- Job: fill the space between a steel clamp ring and the glass end behind which it pulls, so that the ring, which has passed over the glass lip, cannot slip off again. Two pieces serve each ring.
- Datum: the ring's face toward the joint; distances run back from it.
- Ring bore: a cone, 44.2 mm across at the datum and 40.6 mm at 6 mm, then nearly straight to 8 mm.
- Glass: a 28 mm tube that flares at 30° to its axis. The flare starts at 5.5 mm, with a 3 mm blend at its root, and is 34.4 mm across at the datum. The lip beyond is 39 mm across.
- The ring can be pushed back 6.2 mm during fitting.
- Three bolts pull the ring toward the joint with 2,100 N in all.
- 5 to 80 °C, with splashes of water and ethanol.
- 2,000 pieces a year.

A closed insert that fits the 28 mm tube could not pass the 39 mm lip, so each piece is half a ring. The halves stop about 1 mm short of each other. They can therefore close on the glass before they meet.

Phenolic keeps steel off the glass. As a thermoset it does not soften at 80 °C, so the clamp holds its grip better than with PTFE, which creeps. Compression moulding gives both cones without machining, and the split faces have 1° of draft.

The outside copies the ring's cone over its full 6 mm. As the bolts tighten, the ring presses the halves inward onto the flare.

Inside, a 30° cone bears on the glass from about 29 to 34.4 mm across. That is 266 mm² seen along the axis, so 2,100 N gives about 8 MPa, which phenolic bears easily in compression. Toward the tube the bore runs nearly straight, clear of the 3 mm blend, so the insert rests on the straight flare and not on the curved root.

CAD program (FreeCAD, mm):

```python
"""Clamp insert. z = 0 is the ring's back face and z runs toward the joint, so the brief's datum is at z = 8."""

import math

import FreeCAD as App
import Part
from FreeCAD import Vector

DRAFT = 1
ROOT_R = 3
OUTLET_R, FLARE_R = 14, 19.5
FLARE_ANGLE, FLARE_START, INSERT_H = 30, 2.5, 6
CLAMP_H = 8

CLAMP_BORE = [(FLARE_R + 0.8, CLAMP_H - INSERT_H), (FLARE_R + 2.6, CLAMP_H)]


def insert_bore(tube_r, angle):
    """The cone stops short of the blend at the flare's root."""
    slope = math.tan(math.radians(angle))
    relief = ROOT_R * (1 - math.cos(math.radians(angle))) + 0.1
    return [
        (tube_r + (CLAMP_H - FLARE_START) * slope, CLAMP_H),
        (tube_r + relief, FLARE_START + relief / slope),
        (tube_r + relief - 0.1, CLAMP_H - INSERT_H),
    ]


profile = CLAMP_BORE + insert_bore(OUTLET_R, FLARE_ANGLE)
points = [Vector(r, 0, z) for r, z in profile]
face = Part.Face(Part.makePolygon(points + points[:1]))
ring = face.revolve(Vector(0, 0, 0), Vector(0, 0, 1), 360)

# The half to keep, behind a parting face that leans by the draft
half = Part.makeBox(60, 60, 30, Vector(-30, -30, 0))
parting = App.Placement(Vector(0, 0.5, CLAMP_H), App.Rotation(Vector(1, 0, 0), DRAFT - 90))
half = half.transformed(parting.toMatrix())

result = ring.common(half)
Part.show(result)
```
